The linkage that tilts the drone's camera has a little play, and the picture shakes with it. I want a spring on the camera's left trunnion that always turns the camera nose down: 2 to 3 N mm when it is level, and still at least 1 N mm after 90° of tilt. The servo is rated at 10 N mm, so don't ask more of it.

From the trunnion's end face a 4.4 mm post stands out 3.1 mm. A slot 0.5 mm wide runs across it, upright when the camera is level. The housing leaves a radius of 7.6 mm round the post, out to 2.6 mm from the face, and is open behind. A fixed rib, 9 mm behind the tilt axis, has its top 3.15 mm below the axis and can take the other end. The number needed is 100,000 a year.

A low torque that lasts through 90° calls for thin wire and several turns. I wind a torsion spring from 0.3 mm spring steel: five turns once fitted, 6 mm mean diameter, wound up by 180° with the camera level.

The rate is E d⁴ / (64 D n) = 206,000 x 0.0081 / (64 x 6 x 5.15) = 0.84 N mm a radian, with a little added for the leg. That gives 2.6 N mm level and 1.3 N mm straight down. The bending stress is 32 x 2.6 / (π x 0.3³) = about 1,000 MPa, which hard-drawn wire this thin can carry.

The inner leg lies straight across the coil and drops into the post's slot. The outer leg leaves at a tangent, 10 mm long, and reaches the rib. Inside, the coil measures 5.7 mm at its tightest, so it never grips the 4.4 mm post. At 0.35 mm pitch the turns don't rub, and the coil is 2 mm long.

CAD program (build123d, mm):

```python
"""Tilt spring. Along z; the inner leg lies across the coil, in the post's slot.

Drawn as fitted, with the camera level and the spring wound up by 180 degrees. Coil it with 4.5 turns of 6.7 mm mean diameter
when free, the outer leg half a turn back from where it is drawn.
The origin is on the tilt axis, 0.4 mm out from the trunnion's end face; z points away from that face, x down and y to the rear.
"""

import math
from build123d import *

SPRING_WIRE = 0.3
SPRING_R = 3
SPRING_TURNS = 5
SPRING_PITCH = 0.35
SPRING_LEGS = (2, 10)
SPRING_BEND = 0.6
SPRING_START = math.degrees(math.asin(SPRING_BEND / (SPRING_R - SPRING_BEND)))  # the bearing at which the inner leg's bend joins the coil
SPRING_REACH = (SPRING_R - SPRING_BEND) * math.cos(math.radians(SPRING_START))  # from the axis to that bend
SPRING_COILS = SPRING_TURNS - SPRING_START / 360

with BuildPart() as spring:
    with BuildLine():
        leg = Line((-SPRING_LEGS[0], 0), (SPRING_REACH, 0))
        coil = Rot(0, 0, SPRING_START) * Helix(SPRING_PITCH, SPRING_COILS * SPRING_PITCH, SPRING_R, mode=Mode.PRIVATE)
        Spline(leg @ 1, coil @ 0, tangents=(leg % 1, coil % 0), tangent_scalars=(1.3, 1.3))
        add(coil)
        Line(coil @ 1, coil @ 1 + (coil % 1) * SPRING_LEGS[1])
    with BuildSketch(Plane.YZ.offset(-SPRING_LEGS[0])):
        Circle(SPRING_WIRE / 2)
    sweep()

result = spring.part
```
